A timer's shaft has to turn an acetal alarm cam, but with 12 degrees of lost motion. Design the piece between them, 200,000 a year.

Datum: the shaft's axis, z = 0 at the rear face of a clip on the shaft, angles anticlockwise from the shaft's flat. The steel shaft is 4.0 mm, with the flat 1.5 mm from its axis, from z = −3.65 forwards. The part goes on from behind as far as the clip.

The cam lies from z = −4.4 to −2.6. Its slot, 4.07 mm wide, runs from radius 3.1 to a straight end at 9.5 with corners of 1.2 mm radius, centred on 66 degrees when the cam is fully ahead. A fixed post of radius 2.92 ends at z = −3.8. On the cam's front face, at radius 3.4, a moulding mark wanders between 0 and −12 degrees. Gear wheels pass at radius 4.67 forward of z = −2.3.

The drive carries 5 N mm. Angular error here shifts the moment of the alarm.

Lost motion is the slot's width less the finger's. At radius 8, 12 degrees is 2 × 8 × sin 6° = 1.67 mm, so the finger is 4.07 − 1.67 = 2.4 mm wide. Its end is round, and bears cleanly on either wall. It stands at 60 degrees, where it touches one wall with the cam fully ahead.

An error of 0.1 mm there is 0.7 degrees, so the part must not rock on the shaft. The bore is a D, 0.04 mm tight on radius and flat, and pressed on. A 0.3 mm chamfer on the front edge leads it in.

I mould it in nylon, to run against the acetal cam. The hub is 8.6 mm across, inside the passing wheels, and stops 0.25 mm short of the cam. A leg from radius 3.4 outwards clears the post and carries the finger, which sees only 5 / 8 = 0.6 N. A recess 0.6 mm deep under the hub clears the moulding mark.

The part in FreeCAD (millimetres):

```python
"""Cam driver.

Here z = 0 is the finger's rear face, 4.2 mm behind the brief's datum at the clip.
CAM_Z, MAIN_Z, CLIP_Z and FINGER_Z are heights in the whole timer, where the datum lies at CLIP_Z.
"""

import math

import FreeCAD as App
import Part
from FreeCAD import Vector

LEAD_IN = 0.3
TIGHT = 0.04
CAM_Z = 17.6
MAIN_Z = 23.1
SHAFT_R = 2
SHAFT_FLAT = 1.5
SHIM_T = 0.5
CLIP_T = 0.6
CAM_T = 1.2
CAM_HUB_R = 4.3
CAM_HUB_H = 1.8
CAM_FLOAT = 0.25
FINGER_ROOT, FINGER_AT, FINGER_W, FINGER_Z = 3.4, 8, 2.4, 17.8  # the driver's finger bears with its round end in a slot of the cam
FINGER_WAY = 60  # opposite the notch in the cam's rim that releases the alarm, so that the play of the cam's bore does not shift the release
CAM_GATE_AT, GATE_ROOM = 3.4, (2.4, 2.8, 0.6)  # a recess under the driver clears the gate mark on the cam's hub
SNAP = 12  # degrees of lost motion in the cam's slot

CLIP_Z = MAIN_Z - SHIM_T - CLIP_T


def d_shape(z, radius, flat):
    half = math.sqrt(radius**2 - flat**2)
    start, end = Vector(flat, half, z), Vector(flat, -half, z)
    arc = Part.Arc(start, Vector(-radius, 0, z), end).toShape()
    return Part.Face(Part.Wire([arc, Part.LineSegment(end, start).toShape()]))


hub, top = CAM_Z + CAM_HUB_H + CAM_FLOAT - FINGER_Z, CLIP_Z - FINGER_Z

# the finger, full length up to CAM_T and only under the hub above that
side = FINGER_W / 2
a, b = Vector(0, -side, 0), Vector(FINGER_AT, -side, 0)
c, d = Vector(FINGER_AT, side, 0), Vector(0, side, 0)
outline = Part.Wire([
    Part.LineSegment(a, b).toShape(),
    Part.Arc(b, Vector(FINGER_AT + side, 0, 0), c).toShape(),
    Part.LineSegment(c, d).toShape(),
    Part.LineSegment(d, a).toShape(),
])
finger = Part.Face(outline).extrude(Vector(0, 0, hub))
finger.rotate(Vector(0, 0, 0), Vector(0, 0, 1), FINGER_WAY)
finger = finger.cut(Part.makeCylinder(FINGER_ROOT, hub))

# one ring trims the hub and the finger under it to the same radius
ring = Part.makeCylinder(2 * FINGER_AT, top, Vector(0, 0, CAM_T)).cut(
    Part.makeCylinder(CAM_HUB_R, top, Vector(0, 0, CAM_T))
)

bore = d_shape(hub, SHAFT_R - TIGHT, SHAFT_FLAT - TIGHT).extrude(Vector(0, 0, top - hub))
gate = Part.makeBox(*GATE_ROOM, Vector(CAM_GATE_AT - GATE_ROOM[0] / 2, -GATE_ROOM[1] / 2, hub))
gate.rotate(Vector(0, 0, 0), Vector(0, 0, 1), -SNAP / 2)

driver = Part.makeCylinder(FINGER_AT, top - hub, Vector(0, 0, hub)).fuse(finger).cut(ring).cut(bore)
bore_rim = [e for e in driver.Edges if e.BoundBox.ZMin > top - 0.1 and e.BoundBox.XMax < 3]
driver = driver.makeChamfer(LEAD_IN, bore_rim).cut(gate)

result = driver
Part.show(result)
```
